Needed: the rear case of a geared robot motor, 800 a year. It holds the stator, closes the gear stack and sheds about 21 W into the link that clamps it on 65 mm diameter. Depths run back from the output face.

- Gear case in front: joint face at 24 mm, a socket 60.2 mm wide and 5.2 mm deep in it, eight M2 screws on a 67 mm circle from 22.5°.
- Ring gear: knurled, 57.6 mm across, ending at 24 mm. It must be held against 61 N m and also line the two cases up.
- Front shield: 57.5 mm across, 24 to 25.8 mm; must be clamped. The stack from the output bearing to this shield is faced to be 0.03 mm longer than its pocket.
- Stator: 58 mm, from 28.4 to 45.4 mm; end turns 54 mm across.
- Rear shield: 59 mm, seated at 48 mm.
- Lid: inside the rear end, with six radial M2.5 threads at 53.9 mm, from 0°.
- A plug enters at 270°, behind 51.5 mm, and needs an opening 20 mm wide.

Every seat here is round and on one axis, so the case is turned from 6061-T6 tube, which also carries the heat out. The bore steps from 59 mm for shield and lid to 58 mm for the stator, then to a 55 mm shoulder that clears the end turns. The rear shield stops on the 0.5 mm step at 48 mm, so the step's chamfer is only 0.1 mm. The rear shield's designer is asked for 0.1 mm on the shield's front edge too, in place of 0.3 mm, which gives 0.28 mm of flat contact. With 0.3 mm on both there would be no flat in common, and the shield would slide 0.12 mm too far forward on the two bevels. The corner between this step and the 59 mm bore is turned to a radius of 0.1 mm at most, or the shield's edge rides up on it.

That shoulder's front face presses on the front shield when the screws are drawn up. In front of it a nose, 60 mm across and 5 mm long, reaches into the gear case and is pressed over the ring gear's knurl. The knurl centres and keys both cases, so the nose keeps 0.1 mm of air all round in its socket. Its wall is the thinnest at 1.25 mm, and 61 N m gives it about 9 MPa of shear.

A full collar is turned at the joint, and the screw band is milled from it, with 4 mm of M2 thread. Behind it the wall is 3 to 3.5 mm, enough to sink the lid's screw heads. The plug's window is cut out to the rear edge.

The model, in build123d:

```python
"""Motor case 6010."""

import math
from collections import namedtuple
from types import SimpleNamespace as Sizes
from build123d import *

LEAD = 0.3
STEP_EDGE = 0.1  # chamfer of the step on which the rear shield stops; the same is asked for on the shield's front edge
PITCH = {2: 0.4, 2.5: 0.45, 3: 0.5, 4: 0.7}
CLEAR = {2: 2.4, 2.5: 2.9, 3: 3.4, 4: 4.5, 6: 8}
SUNK_HEAD = {2: 4.48, 2.5: 5.6, 3: 6.72, 4: 8.96}
CARRIER = 10
END_PLAY, SHIM = 0.15, 0.2  # beside each planet, and the spring-steel disc that keeps it off the aluminium
LOCK = Sizes(pitch=0.5, over=1, wall=1.2, notch=3, notch_depth=0.6)  # the ring that clamps the stack in a one-piece case; over: its thread above the ring gear's seat
ROTOR_BEARING = Sizes(name="6701", bore=12, outside=18, width=4, grams=3)
SHIELD_LIP = 1
WAVE = 0.5
BOARD_ROOM = 1.5  # under the driver board
BOARD_THICK = 1.2
GUIDE = Sizes(relief=0.3, bore=10, spigot=1, edge=0.5)  # the still bush over the tube's end, and its hollow for the output's magnet
FRAME_60 = dict(frame="60", flange=40, cross=51, collar=44, seal=48, bolts=15, bolt=4, pin=6, module=0.5, sun_pilot=8.8, sun_knurl=8.5, spider_d=42, stator=58, turns=2.2, shield=1.8,
                rear=48, ledge=51.5, case_end=57.3, length=59, lid_wall=1.5, skirt=53, board=52, board_screws=23, phases=21, phase_hole=4, hatch=34, lid_screw=2.5, lid_screws=range(0, 360, 60), lid_screw_at=2.4, case_screw=3,
                idler=Sizes(name="6705", bore=25, outside=32, width=4, grams=7), stub_bore=21, cross_grams=27, liner=5.5,
                window=20, rim_socket=22.5, out_angle=30)  # the first socket's mouth lies at the board's rim, behind the window; the second faces the axis from that angle


def actuator(name, d, stack, sun, planet, shift, face, ring_d, rated, peak, grams, fast_face=None, split=False, **more):
    """One size of actuator: an inner-rotor motor and two planetary stages of like teeth in one ring gear. rated, peak: the motor's torque in N m; shift: modules added to the sun and taken off planet and ring;
    fast_face: of the first stage, where it is the narrower; split: a case in two pieces."""
    a = Sizes(name=name, d=d, stack=stack, sun=sun, planet=planet, ring=sun + 2 * planet, shift=shift, face=face, ring_d=ring_d, torques=(rated, peak), grams=grams, split=split, **more)
    a.stage = 1 + a.ring / sun
    a.ratio = a.stage**2
    a.rated, a.peak = (round(t * a.ratio * GEAR_EFFICIENCY, 1) for t in a.torques)
    a.orbit = a.module * (sun + planet) / 2
    a.sun_tip, a.planet_tip = a.module * (sun + 2 + 2 * shift), a.module * (planet + 2 - 2 * shift)
    a.faces = {"slow": face, "fast": fast_face or face}
    a.rollers = {"slow": CARRIER + face, "fast": a.spider + a.faces["fast"]}  # each is pressed flush with its carrier's front
    a.slow = CARRIER + SHIM + END_PLAY  # front of the slow planets
    a.mid = a.slow + face + END_PLAY  # front of the floating carrier
    a.fast = a.mid + a.spider + END_PLAY  # front of the fast planets
    a.wall = a.fast + a.faces["fast"] + END_PLAY + SHIM  # front of the front shield
    a.lock = a.wall + a.shield  # its back
    a.core = (a.lock + a.rear - stack) / 2  # front of the stator's stack
    a.front_bearing = a.wall + SHIELD_LIP
    a.rear_bearing = a.rear - ROTOR_BEARING.width - WAVE  # the wave washer lies behind it
    a.spigot = a.stator + 1  # the bore that takes rear shield and lid
    a.thread = ring_d + LOCK.over
    a.shield_bore = ring_d if split else a.thread - LOCK.pitch  # the ring gear passes through it
    a.lid_screw_depth = a.ledge + a.lid_screw_at
    a.floor = a.ledge - BOARD_ROOM  # of the rear shield, and the end of the rotor shaft
    a.tube = a.ledge + BOARD_THICK - GUIDE.relief  # the turning tube ends inside the board's bore
    return a


GEAR_EFFICIENCY = 0.92
LARGE = actuator("6010", 65, stack=17, gap=44, yoke=37, coils=54, sun=19, planet=44, shift=0.6, face=7, fast_face=3, spider=3, ring_d=57.5, rated=0.62, peak=1.5, grams=(143, 49), split=True, **FRAME_60)  # 44.0 : 1
BAND = Sizes(d=67, top=19.5, joint=24, bottom=27, wing_d=73, wing_angle=84, screw=2, screws=8, circle=33.5, lug=2.5, seat=22, seam=11, flute=6)
NOSE = Sizes(d=60, length=5, play=0.2)  # of the 6010's motor case: it reaches into the gear case and grips the ring gear's end
GRIP_LID_SCREWS = range(30, 239, 52)  # of a gripper's lid; not used for this case
Z = Vector(0, 0, 1)
Bore = namedtuple("Bore", "kind at along d depth thread sink", defaults=(0, 0))  # kind: drill, flat (a counterbore), ream or tap


def polar(r, angle, z=0):
    return Vector(r * math.cos(math.radians(angle)), r * math.sin(math.radians(angle)), z)


def around(count, first=0):
    return [first + 360 * k / count for k in range(count)]


def tapped(at, along, m, thread, through=False):
    """A tapped hole; a blind one is drilled two pitches deeper than its thread."""
    return Bore("tap", Vector(at), Vector(along), m, thread + (1 if through else 2 * PITCH[m]), thread + through)


def plain(at, along, d, depth, kind="drill", sink=0):
    return Bore(kind, Vector(at), Vector(along), d, depth, 0, sink)


def sunk_screw(at, along, m, depth):
    return plain(at, along, CLEAR[m], depth, sink=SUNK_HEAD[m] + 0.2)


def cutter(h):
    """What the tools take out of a hole."""
    r, core = h.d / 2, (h.d - PITCH[h.d] if h.kind == "tap" else h.d) / 2
    mouth = [(0, -0.6), (h.sink / 2, -0.6), (h.sink / 2, 0), (r, h.sink / 2 - r)] if h.sink else [(0, -0.6), (r, -0.6)]
    wall = [(r, h.thread), (core, h.thread), (core, h.depth)] if 0 < h.thread < h.depth else [(r, h.depth)]
    tip = (0, h.depth + (0 if h.kind == "flat" else 0.6 * core))
    outline = Face(Wire.make_polygon([(x, 0, z) for x, z in (*mouth, *wall, tip)]))
    return Solid.revolve(outline, 360, Axis.Z).moved(Plane(h.at, z_dir=h.along).location)


def drill(holes):
    for kind in ("flat", "drill", "ream", "tap"):
        if some := [cutter(h) for h in holes if h.kind == kind]:
            add(some, mode=Mode.SUBTRACT)


def chamfered(corners):
    """A half section from its corners (r, z) or (r, z, chamfer)."""
    points = []
    for before, (r, z, *size), after in zip(corners[-1:] + corners, corners, corners[1:] + corners[:1]):
        for other in (before, after) if size else ():
            f = size[0] / math.dist(other[:2], (r, z))
            points.append((r + (other[0] - r) * f, z + (other[1] - z) * f))
        points += [] if size else [(r, z)]
    return points


def deep(*corners):
    """A half section from (diameter, depth, chamfer) corners; depth runs toward -z."""
    return chamfered([(d / 2, -depth, *size) for d, depth, *size in corners])


def turn(section, mode=Mode.ADD, axis=Axis.Z):
    """Revolves a half section of (r, along) points about Z or X."""
    points = [(r, 0, s) if axis == Axis.Z else (s, r, 0) for r, s in section]
    revolve(Face(Wire.make_polygon(points)), axis, mode=mode)


def brick(x0, x1, y0, y1, z0, z1):
    return Solid.make_box(abs(x1 - x0), abs(y1 - y0), abs(z1 - z0), Plane((min(x0, x1), min(y0, y1), min(z0, z1))))


def motor_bore(a, edge=0.4):
    """The corner between the rear shield's step and its bore is turned to a radius of 0.1 at most."""
    return [(a.d, a.case_end, edge), (a.spigot, a.case_end, LEAD), (a.spigot, a.rear), (a.stator, a.rear, STEP_EDGE), (a.stator, a.core)]


def lid_screw_angles(a, kind):
    return GRIP_LID_SCREWS if kind == "tool" else a.lid_screws


def lid_screw_seats(a, kind="plain"):
    return [sunk_screw(polar(a.d / 2, t, -a.lid_screw_depth), -polar(1, t), a.lid_screw, (a.d - a.spigot) / 2 + 1) for t in lid_screw_angles(a, kind)]


def window(a):
    """The notch by which the plug enters behind the board, on the -y side."""
    return brick(-a.window / 2, a.window / 2, -a.d, -a.skirt / 2 + 5, -a.ledge, -a.length - 1)


def band_outline():
    """The band seen along the axis: a ring, two wings and a lug at each screw."""
    with BuildSketch(mode=Mode.PRIVATE) as band:
        Circle(BAND.wing_d / 2)
        with PolarLocations(0, 2):
            Polygon((0, 0), polar(BAND.wing_d, BAND.wing_angle / 2), polar(BAND.wing_d, 180 - BAND.wing_angle / 2), align=None, mode=Mode.SUBTRACT)
        Circle(BAND.d / 2)
        with PolarLocations(BAND.circle, BAND.screws, 180 / BAND.screws):
            Circle(BAND.lug)
        fillet([v for v in band.vertices() if abs(math.hypot(v.X, v.Y) - BAND.d / 2) < 0.01], 1.6)
    return band.sketch


def band_screws(depth):
    return [polar(BAND.circle, t, -depth) for t in around(BAND.screws, 180 / BAND.screws)]


def motor_case_section():
    """The ring gear's knurl centres and keys it to the gear case, and its shoulder clamps the front shield."""
    a, band, shoulder, front = LARGE, BAND.wing_d, LARGE.coils + 1, BAND.joint - NOSE.length
    return deep((a.ring_d, front, LEAD), (NOSE.d, front, LEAD), (NOSE.d, BAND.joint), (band, BAND.joint), (band, BAND.bottom + 1), (a.d, BAND.bottom + 1), *motor_bore(a),
                (shoulder, a.core, LEAD), (shoulder, a.lock), (a.ring_d, a.lock))


def motor_case_holes():
    return [tapped(p, -Z, BAND.screw, BAND.bottom + 1 - BAND.joint, True) for p in band_screws(BAND.joint)] + lid_screw_seats(LARGE)


with BuildPart() as case:
    turn(motor_case_section())
    extrude(band_outline(), amount=-LARGE.length, mode=Mode.INTERSECT)
    add(window(LARGE), mode=Mode.SUBTRACT)
    drill(motor_case_holes())

result = case.part
```
